- A straight seat for the toothed rack that drives a robot's carriage along its track.
- Length 1,680 mm; the bars follow each other end to end.
- Below: cross members with flat tops 90 mm wide, 420 mm either side of the bar's middle and under each end. At a bed half's ends the cross member's middle lies 60 mm in from the bar's end; elsewhere two bars share it.
- Above: racks 39 mm wide and 39 mm high. Their underside must lie 27 mm above the cross members.
- The racks' backs must all stand on one line, 15 mm right of the track's middle. Teeth face right.
- Rack screws are M10, 13 mm from the rack's back, every 210 mm, beginning 105 mm from the bar's end.
- The pinion pushes with 6 kN along the rack, 2.3 kN away from itself, and 2.1 kN up or down.
- The pinion's underside lies 5 mm below that of the racks, and its teeth reach to 31 mm from the racks' backs.
- 600 a year.

The pinion drives the rack backward with 2.3 kN, and all racks must line up. Both call for a shoulder rather than for friction under the screws. I mill a seat 30 mm wide, and leave a step 5 mm high behind it. The rack's back lies against that step, so it is lined up as it is screwed down.

The bar is 60 mm wide: half is seat, half stands behind the shoulder. Its seat is 27 mm above the underside, as the pinion's height asks, and the step's top is at 32 mm. The rack's toothed edge overhangs the seat by 9 mm, clear of the screws.

Eight M10 threads run right through the 27 mm. That is more depth than the screws need, and through holes are easy to tap and clean. At a bed half's ends the outermost one stands over a cross member. There the tap may stop short, as the screw reaches only 17 mm down.

S355 flat, 60 x 35 mm, is sawn to length and welds readily to the cross members. Welding pulls it out of line, so seat, shoulder and threads are cut only then, on all three bars of a bed half in one setting.

The pinion's teeth hang below the racks and pass the seat's right edge by only 1 mm. A rolled edge and the welding can use that up. So whatever stands more than 30 mm from the shoulder is milled off in the same setting, to 10 mm below the seat.

The part in CadQuery (millimetres):

```python
"""Rack bar."""

import cadquery as cq

SIDES = (-1, 1)

SECTION = 5040  # machined length of each of the bed's two welded halves
BAY = SECTION // 6  # between cross members, and one length of rack
MEMBER_TOP = 200
RACK_BACK = 15
RACK_Z = 227
RACK_SCREWS = [(28, (k - 1.5) * BAY / 4) for k in range(4)]
RACK_BAR = (-15, 45, 32)
RACK_BAR_HOLES = [(x, y + side * BAY / 2) for side in SIDES for x, y in RACK_SCREWS]

left, right, top = RACK_BAR
bar = (
    cq.Workplane("XZ")
    .polyline([(left, 0), (right, 0), (right, RACK_Z - MEMBER_TOP), (RACK_BACK, RACK_Z - MEMBER_TOP), (RACK_BACK, top), (left, top)])
    .close()
    .extrude(BAY, both=True)
    .copyWorkplane(cq.Workplane("XY", origin=(0, 0, RACK_Z - MEMBER_TOP)))
    .pushPoints(RACK_BAR_HOLES)
    .hole(10)
)

result = bar
```
